This wheel takes a servo's second reduction, 5.2 : 1, over a fixed tower.
- Datum: the wheel's axis, z = 0 at the thrust face on top of the tower.
- Tower: 7.2 mm across up to z -3.1, 5.1 up to -0.5, 2.4 up to 0.
- Driver: 10 teeth, module 0.3, 20 degrees, shift +0.8, 9.3 mm away, teeth from z -4.5 to -2.1. A larger wheel lies below z -4.5.
- On the driver's axis, above z -2.1, turns a gear 6.8 mm across; above z 3.5 one of 15.8 mm.
- Output: an 11-tooth pinion, module 0.3, shift +0.25, which runs on a fixed pin and stands on the thrust face. Its teeth are cropped to 3.4 mm up to z 1.6, where it is held; full teeth follow.
- 0.3 N m at stall, 980 rpm, both ways; upward float 0.2 mm.
- Greased. Make 10,000 a year.

The teeth have to mesh well below the face that carries the gear, with a tower in between. So the wheel is a flat rim with a hollow hat that reaches over the tower.

At 9.3 mm centres the ratio gives 52 teeth. A shift of -0.8 matches the driver's, and the tips come to 15.72 mm. The rim is 1.2 mm thick, within the driver's teeth even when the gear floats. The tooth force is 300 / 7.8 = 38 N.

The hat is 10.1 mm outside and 8 inside. It clears the tower by 0.4 mm and the neighbouring 6.8 mm gear by 0.85 mm. A 0.3 mm fillet joins it to the rim. Its 1.5 mm roof has a hole shaped to the pinion's cropped teeth, which carry the torque, and a countersink to lead them in. The roof stays 0.1 mm above the thrust face, so only the pinion rubs.

The steel is 16MnCr5, turned from both sides, broached, hobbed and case-hardened.

CAD program (CadQuery, mm):

```python
"""Second wheel. Here z = 0 is the underside of the rim, 3.8 mm below the thrust face."""

import math
import cadquery as cq


class Gear:
    def __init__(self, module, teeth, shift, backlash, topping=0):
        self.module = module
        self.teeth = teeth
        self.shift = shift
        self.backlash = backlash  # this gear's share
        self.topping = topping  # turned off the tip diameter

    @property
    def tip_d(self):
        return self.module * (self.teeth + 2 + 2 * self.shift) - self.topping

    @property
    def root_d(self):
        return self.module * (self.teeth - 2.5 + 2 * self.shift)


BREAK = 0.1
ROOT_R = 0.3
STEEL_PRESS = 0.01
FIRST_PINION = Gear(0.3, 10, 0.8, 0.015, topping=0.13)  # the driver; its shift leaves a rim round the pin it runs on
SECOND_WHEEL = Gear(0.3, 52, -FIRST_PINION.shift, 0.015)
SECOND_PINION = Gear(0.3, 11, 0.25, 0.008)
PRESSURE_ANGLE = 20
SECOND_WHEEL_T = 1.2
HAT_D, HAT_H, HAT_CHAMFER = 10.1, 5.4, 0.5
HAT_BORE_D = 8
HAT_ROOF = 1.5
SECOND_STUB_D = 3.4
KEY_SHIFT, KEY_SINK_ANGLE = 0.05, 120  # the shift frees the flanks, so that only the cropped tips press


def polar(radius, angle):
    return radius * math.cos(math.radians(angle)), radius * math.sin(math.radians(angle))


def tooth_spaces(gear, height):
    """The involute spaces of a gear whose first tooth lies on +x."""
    pressure = math.radians(PRESSURE_ANGLE)
    pitch_r = gear.module * gear.teeth / 2
    base_r, root_r, top_r = pitch_r * math.cos(pressure), gear.root_d / 2, gear.tip_d / 2 + 0.02
    mid_r = 0.6 * base_r + 0.4 * top_r
    width = gear.module * (math.pi / 2 - 2 * gear.shift * math.tan(pressure)) + gear.backlash

    def flank(radius, side):
        roll = math.acos(min(base_r / radius, 1))
        angle = width / (2 * pitch_r) + math.tan(roll) - roll - math.tan(pressure) + pressure
        return polar(radius, side * math.degrees(angle))

    space = (
        cq.Workplane("XY")
        .moveTo(*flank(root_r, -1))
        .lineTo(*flank(base_r, -1))
        .threePointArc(flank(mid_r, -1), flank(top_r, -1))
        .lineTo(top_r + gear.module, 0)
        .lineTo(*flank(top_r, 1))
        .threePointArc(flank(mid_r, 1), flank(base_r, 1))
        .lineTo(*flank(root_r, 1))
        .threePointArc((root_r, 0), flank(root_r, -1))
        .close()
        .extrude(height)
        .val()
    )
    return (
        cq.Workplane("XY")
        .polarArray(0, 180 / gear.teeth, 360, gear.teeth)
        .eachpoint(lambda loc: space.moved(loc))
    )


def key_hole(pinion, stub_d, height):
    """The hole that takes a pinion's cropped teeth: tight on their tips, just free on their flanks and roots."""
    shifted = Gear(pinion.module, pinion.teeth, pinion.shift + KEY_SHIFT, pinion.backlash, pinion.topping)
    return (
        cq.Workplane("XY")
        .circle((stub_d - STEEL_PRESS) / 2)
        .extrude(height)
        .cut(tooth_spaces(shifted, height))
    )


def key_sink(stub_d, top):
    """The countersink that leads a pinion's stub into its wheel."""
    sink_r = stub_d / 2 + BREAK
    return (
        cq.Workplane("XZ")
        .polyline([(0, top), (sink_r, top), (0, top - sink_r / math.tan(math.radians(KEY_SINK_ANGLE / 2)))])
        .close()
        .revolve(360, (0, 0, 0), (0, 1, 0))
    )


wheel = (
    cq.Workplane("XY")
    .circle(SECOND_WHEEL.tip_d / 2)
    .extrude(SECOND_WHEEL_T)
    .faces(">Z")
    .workplane()
    .circle(HAT_D / 2)
    .extrude(HAT_H - SECOND_WHEEL_T)
    .edges(cq.selectors.RadiusNthSelector(0))
    .edges("<Z")
    .fillet(ROOT_R)
    .faces(">Z")
    .edges()
    .chamfer(HAT_CHAMFER)
    .faces("<Z")
    .workplane()
    .hole(HAT_BORE_D, HAT_H - HAT_ROOF)
    .cut(tooth_spaces(SECOND_WHEEL, SECOND_WHEEL_T))
    .cut(key_sink(SECOND_STUB_D, HAT_H))
    .cut(key_hole(SECOND_PINION, SECOND_STUB_D, HAT_H))
)

result = wheel
```
